- Rain enters the 3 mm gap beside a robot's roof lid. Just inboard, a slot for the lid's gas strut opens toward the cargo floor. Keep the water from crossing over while the lid is shut.
- The slot is 116 mm long, fore and aft. A soft kerb, 4 mm wide, runs along its outer edge.
- With the lid shut, its underside is 27 to 28 mm above the kerb.
- The lid turns 80° about an axis 220 mm ahead of the slot's middle. This part must neither hinder it nor touch the strut, which moves inside the slot.
- Little force is available to press on it.
- 60 a year.

The barrier has to vanish when the lid opens, so it hangs from the lid's underside and comes down on the kerb as the lid shuts.

It is a plain strip of closed-cell EPDM foam, 4 mm thick like the kerb, so it lands on it fully and stays out of the strut's slot. It is 124 mm long, 4 mm past each end of the slot. At about 29 mm it is 1 to 2 mm taller than the gap: enough to close it, and soft enough not to hold the lid up. If the lid sits a little off, the foam gives.

The strip is laser-cut from sheet and bonded along its upper edge. Closed cells keep it from soaking up the water that it stops.

The model, in FreeCAD:

```python
"""Splash guard. Hangs under the lid's skin, and comes down on the kerb between the lid's gap and the strut's slot. It is drawn free, where it sits in the robot: x runs toward the tail from the middle between the wheels (the slot's middle is at 128), y up from the ground, and z outboard from the slot's outer edge."""

import FreeCAD as App
import Part
from FreeCAD import Vector

SHEET = 2.28
TOP_Z = 686
STRUT_SLOT = (128, 116)
KERB_W, KERB_H = 4, 10

y, length = STRUT_SLOT
low, high = TOP_Z + SHEET + KERB_H - 1, 726.0
guard = Part.makeBox(length + 2 * KERB_W, high - low, KERB_W, Vector(y - length / 2 - KERB_W, low, 0))

result = guard
Part.show(result)
```
